- Top of the table under a palletizing robot; 200 a year.
- Datum: centre of the top, x along its long side.
- Below: four legs of 150 mm square steel tube at (±510, ±360), joined for good.
- Above: the robot's base, 640 mm square, turned −35°. In its own axes it has 140 mm square feet at (±245, ±245), M24 bolts at (±280, ±210) and (±210, ±280), and 20 mm locating pins at (275, −275) and (−275, 275).
- A fitter reaches the base's cable clamp, 150 mm out on its x axis, and a drain at (44, 76), both from below.
- The feet must bear in one plane.
- Load: robot and payload of 1.5 t, 15 kN m tipping, and up to 42 kN m of twist in a crash.
- Floor space: 1.5 × 1.2 m. Wet hall.

Turned by 35°, the base spans at most 320 × (cos 35° + sin 35°) × 2 = 891 mm each way. A plate of 1,220 × 920 mm holds it, and leaves 25 mm outside each leg for the weld.

S235 welds readily, and plasma cuts the outline and the 260 mm hand hole from 40 mm plate. The hole's centre lies 100 mm out on the base's x axis, so both clamp and drain are within it.

Welding pulls the plate out of flat. The four seats are therefore milled afterwards, in one set-up, 3 mm deep and 150 mm square. The remaining 37 mm gives the M24 threads one and a half diameters. The pin holes are blind, 28 mm deep, so a pressed pin can't drop through.

S235 rusts in the wet hall, so the welded table is painted after milling, all but the seats, threads and pin holes. Left open, the sunk seats would hold water on bare steel: round each 140 mm foot runs a gap 5 mm wide and 3 mm deep, with no drain. Once the base is bolted down, the fitter therefore fills the gaps flush with polyurethane sealant, on the inner sides with a long nozzle through the 17 mm that stay free under the base. The sealant has to be cut before the base is lifted again.

CAD program (CadQuery, mm):

```python
"""Table top; z = 0 is its underside."""

import cadquery as cq

WAIST_ANGLE = 35
STOCK = 3
TABLE, TABLE_THICK, TABLE_CORNER, TABLE_EDGE = (1220, 920), 40, 40, 0.5
TABLE_SEAT = TABLE_THICK - STOCK  # four seats under the base's feet, milled in one plane once the table is welded
HAND_HOLE, HAND_HOLE_OUT = 260, 100  # under the base's cable clamp
BASE_FOOT, BASE_FOOT_PITCH = 140, (490, 490)
BASE_BOLTS = [(sx * a, sy * b) for a, b in ((280, 210), (210, 280)) for sx in (1, -1) for sy in (1, -1)]
BASE_BOLT = 24
BASE_DOWELS = [(275, -275), (-275, 275)]
BASE_DOWEL = 20
BASE_DOWEL_DEEP = 28


def on_table(z):
    """A workplane at height z, turned to the base."""
    return cq.Workplane("XY", origin=(0, 0, z)).transformed(rotate=(0, 0, -WAIST_ANGLE))


hand_hole = on_table(0).moveTo(HAND_HOLE_OUT, 0).circle(HAND_HOLE / 2).extrude(TABLE_THICK)

# unpainted; the gap round each foot is filled with sealant
seats = (
    on_table(TABLE_SEAT)
    .rarray(*BASE_FOOT_PITCH, 2, 2)
    .rect(BASE_FOOT + 10, BASE_FOOT + 10)
    .extrude(STOCK + 1)
    .edges("|Z")
    .fillet(12)
)

top = (
    cq.Workplane("XY")
    .box(*TABLE, TABLE_THICK, centered=(True, True, False))
    .edges("|Z")
    .fillet(TABLE_CORNER)
    .cut(hand_hole)
    .faces("|Z")
    .edges()
    .chamfer(TABLE_EDGE)
    .cut(seats)
)

# base bolts
top = top.copyWorkplane(on_table(TABLE_SEAT)).pushPoints(BASE_BOLTS).hole(BASE_BOLT)

# base dowels
top = top.copyWorkplane(on_table(TABLE_SEAT)).pushPoints(BASE_DOWELS).hole(BASE_DOWEL, BASE_DOWEL_DEEP)

result = top
```
